Nine cables and an air hose rise through the middle of a robot's base, inside a steel tube that stands still while the turntable turns round it. This part sits on the turntable and grips the bundle just above the tube, in a split rubber plug made for a Ø90 hole and 20 mm long.

Heights are from the turntable's top face, on the turning axis. The tube is Ø100 outside and ends at 10 mm. The face is flat out to Ø178 and has four M6 holes, 9 mm deep, on Ø152. In its middle is a Ø125 opening with a shaft seal just below. Expect a few hundred newtons of cable pull and twist, and grease and dust around it. Yearly need: 150.

Two diameters have to be joined: a Ø90 grip for the plug, and room for a Ø100 tube that doesn't turn with it. So the bore is stepped. The lower 16 mm is Ø106, which leaves 3 mm all round the tube and 6 mm above its end. Over that is a Ø90 bore 22 mm long, enough for the 20 mm plug, with a 1.5 mm chamfer to start the rubber.

A flange Ø172 × 5 carries four clearance holes on Ø152. It also covers the Ø125 opening, so dirt can't drop straight onto the seal. M6 × 12 screws then reach 7 mm into the 9 mm threads.

All of it is round except the four holes, so it is turned from C45 bar and drilled. No tooling is needed. The neck is Ø116 outside, which leaves 5 mm of wall at the wide bore. It is blackened against rust.

The part in CadQuery (millimetres):

```python
"""Harness collar."""

import cadquery as cq

CLEAR = {3: 3.4, 4: 4.5, 5: 5.5, 6: 6.6, 8: 9, 10: 11, 12: 13.5, 16: 17.5, 20: 22}

GROMMET = (90, 20)
COLLAR_SCREWS = 152
COLLAR_FLANGE = 5  # the collar holds the harness's upper grommet

# A half section (radius, height) with its chamfers drawn out.
COLLAR_SECTION = [
    (53, 0.8),
    (53 + 0.8, 0),
    (86 - 0.5, 0),
    (86, 0.5),
    (86, COLLAR_FLANGE - 1),
    (86 - 1, COLLAR_FLANGE),
    (58, COLLAR_FLANGE),
    (58, 38 - 1),
    (58 - 1, 38),
    (GROMMET[0] / 2 + 1.5, 38),
    (GROMMET[0] / 2, 38 - 1.5),
    (GROMMET[0] / 2, 16 + 0.8),
    (GROMMET[0] / 2 + 0.8, 16),
    (53, 16),
]

piece = (
    cq.Workplane("XZ")
    .polyline(COLLAR_SECTION)
    .close()
    .revolve(360, (0, 0, 0), (0, 1, 0))
)

screw_holes = (
    cq.Workplane("XY", origin=(0, 0, -1))
    .polarArray(COLLAR_SCREWS / 2, 45, 360, 4)
    .circle(CLEAR[6] / 2)
    .extrude(COLLAR_FLANGE + 2)
)

result = piece.cut(screw_holes)
```
